A small gearmotor drives a worm in a waterproof artificial thumb. This part houses the motor and joins it to the gear case. Distances run along the worm's axis, from the wheel's axis toward the motor.

- Gear case, in two halves: a recess of 9.7 × 10.1 mm from 7.7 to 9.73 mm, then a hole of 8.62 mm up to 13 mm. Beyond that, room 14.1 mm across.
- Thrust bearing, 8 mm outside: seat at 8.6 mm, pushed toward the motor with up to 390 N.
- Ball bearing 3 × 7 × 2 from 8.7 mm; shaft seal 3 × 7 × 2 from 10.8 to 12.8 mm.
- Motor: 12 mm diameter. Its mount rests at 15 mm and has a hexagonal key 5.92 mm across flats, 2 mm long. Torque is 0.13 N m.
- End plug with O-ring: 12.04 mm diameter, 4.6 mm long; its inner end comes at 38.9 mm.
- No water or grease may reach the motor.
- 400 a year.

Bearings, seal and motor must share one axis, so everything is turned in one piece of 6061-T6, 35.8 mm long, and anodised.

The gear-case end is a collar milled to 9.6 × 10 mm behind a neck of 8.6 mm. The two case halves close round both, so the tube can neither turn nor pull out, and no screws are needed. The worm's push goes from the bearing's seat through 1.1 mm of metal to the collar's underside: 390 N over π × 8.6 × 1.1 mm is 13 MPa in shear.

One 7.01 mm bore takes ball bearing and shaft seal. It leaves a neck wall of 0.8 mm.

Behind the seal a bulkhead 2.2 mm thick has a broached 6 mm hexagon. The motor's key slides into it and gives up its torque there, so the motor goes in from the rear without a tool.

The motor's bore is 12.1 mm and the outside 14 mm, a wall of 0.95 mm. The open end is chamfered so that it doesn't cut the plug's O-ring.

CAD program (CadQuery, mm):

```python
"""Thumb drive tube.

z = 0 is level with the wheel's axis and the motor lies toward -z, so the brief's distances are negative here.
"""

import math
import cadquery as cq

THRUST_D, THRUST_W, THRUST_Z = 8, 3.5, -5.1  # F3-8M thrust ball bearing
THRUST_SEAT = THRUST_Z - THRUST_W
SNUG = 0.01
TUBE_D, TUBE_BORE, NECK_D, COLLAR_D, COLLAR_FLATS = 14, 12.1, 8.6, 13, (9.6, 10)
TUBE_NOSE, NECK_Z, TUBE_TOP, BULKHEAD_Z, MOTOR_Z = -7.7, -9.7, -13, -15, -16.3
ENCODER = (9, 3)
MOUNT_HEX = 6
MOTOR_L = 25.5
SEAL_D = 7
SEAL_Z = -12.8
PLUG_L = 4.6
TUBE_END = MOTOR_Z - MOTOR_L + ENCODER[1] - PLUG_L - 0.1


def turned(profile):
    """Revolves (diameter, z) about z."""
    return cq.Workplane("XZ").polyline([(d / 2, z) for d, z in profile]).close().revolve(360, (0, 0, 0), (0, 1, 0))


def nose_profile():
    """One bore carries the thrust bearing, the worm's lower bearing and the shaft seal."""
    return [(THRUST_D + 0.1, TUBE_NOSE), (THRUST_D + 0.1, THRUST_SEAT), (SEAL_D + 0.2, THRUST_SEAT), (SEAL_D + SNUG, THRUST_SEAT - 0.2), (SEAL_D + SNUG, SEAL_Z)]


def tube_shoulder():
    return [(TUBE_D - 0.6, TUBE_TOP), (TUBE_D, TUBE_TOP - 0.3)]


tube = turned([(COLLAR_D, TUBE_NOSE), (COLLAR_D, NECK_Z), (NECK_D, NECK_Z), (NECK_D, TUBE_TOP), *tube_shoulder(), (TUBE_D, TUBE_END),
               (TUBE_BORE + 0.5, TUBE_END), (TUBE_BORE, TUBE_END + 0.6), (TUBE_BORE, BULKHEAD_Z), (0, BULKHEAD_Z), (0, SEAL_Z), *nose_profile()[::-1]])
mount = cq.Workplane("XY", origin=(0, 0, BULKHEAD_Z)).polygon(6, 2 * MOUNT_HEX / math.sqrt(3)).extrude(SEAL_Z - BULKHEAD_Z)
flats = cq.Workplane("XY", origin=(0, 0, NECK_Z)).circle((TUBE_D + 1) / 2).rect(*COLLAR_FLATS).extrude(TUBE_NOSE - NECK_Z)

result = tube.cut(mount).cut(flats)
```
